Hot coffee passes up through this disc in a moka pot, and the grounds must stay below it. It lies in a 64.4 mm recess, 0.8 mm deep, against a ledge of 60 mm bore above, and a silicone gasket of 55 mm bore holds its edge from below; measured from its underside at the edge, the rim of the coffee cup is 2.55 mm lower and six support ribs, 11 to 18 mm from the axis, end 0.9 mm higher. The trade's standard diameter is 64 mm, the coffee leaves through a 7 mm bore, up to 3 bar may act on a clogged disc, and 200,000 food-safe discs are needed a year.

A clogged plate is pushed upward, so its middle is dished 1.5 mm down, against the pressure. The dish stiffens the sheet and stays 1 mm above the cup's rim. The plate has 1.6 mm to move before the ribs stop it.

The dish is 48 mm across with a 45° flank that ends at 51 mm. This leaves a flat edge for the gasket, which starts at 55 mm. The flank's upper face is the lower one moved 0.8 mm up and 0.33 mm toward the axis, which makes the flank 0.8 mm thick. Moved straight up, it would leave only 0.57 mm, 0.23 mm less than the sheet.

The sheet is 0.8 mm aluminium 5052-H32, stronger than the plain grades. It is dished first, then pierced and blanked, so that forming does not distort the holes. There are 169 holes of 0.8 mm, equal to the thickness, on rings 3 mm apart. Their 85 mm² is twice the area of the 7 mm outlet, so the clean plate is not the narrowest place. Tumbling removes the burrs.

CAD program (FreeCAD, mm):

```python
"""Filter plate."""

import FreeCAD as App
import Part
from FreeCAD import Vector
from math import cos, radians, sin

SHEET = 0.8  # thickness of the sheet
PLATE_D, PLATE_DISH_D, PLATE_DISH_H = 64, 48, 1.5
HOLE_D = 0.8
HOLE_PITCH = 3
PLATE_RINGS = 7


def perforation(rings):
    """Centres of the filter holes: one in the middle, and six more on each ring than on the last."""
    return [(0, 0)] + [(ring * HOLE_PITCH * cos(radians(60 * k / ring)), ring * HOLE_PITCH * sin(radians(60 * k / ring)))
                       for ring in range(1, rings + 1) for k in range(6 * ring)]


r, h = PLATE_DISH_D / 2, PLATE_DISH_H
inset = SHEET * (2 ** 0.5 - 1)  # toward the axis, keeps the 45° flank as thick as the sheet
underside = [(0, -h), (r, -h), (r + h, 0), (PLATE_D / 2, 0)]
upper = [(0, SHEET - h), (r - inset, SHEET - h), (r + h - inset, SHEET), (PLATE_D / 2, SHEET)]
outline = [Vector(x, 0, z) for x, z in underside + upper[::-1]]
profile = Part.Face(Part.makePolygon(outline + outline[:1]))
plate = profile.revolve(Vector(0, 0, 0), Vector(0, 0, 1), 360)
holes = [Part.makeCylinder(HOLE_D / 2, 2 * h, Vector(x, y, -2 * h)) for x, y in perforation(PLATE_RINGS)]

result = plate.cut(holes)
Part.show(result)
```
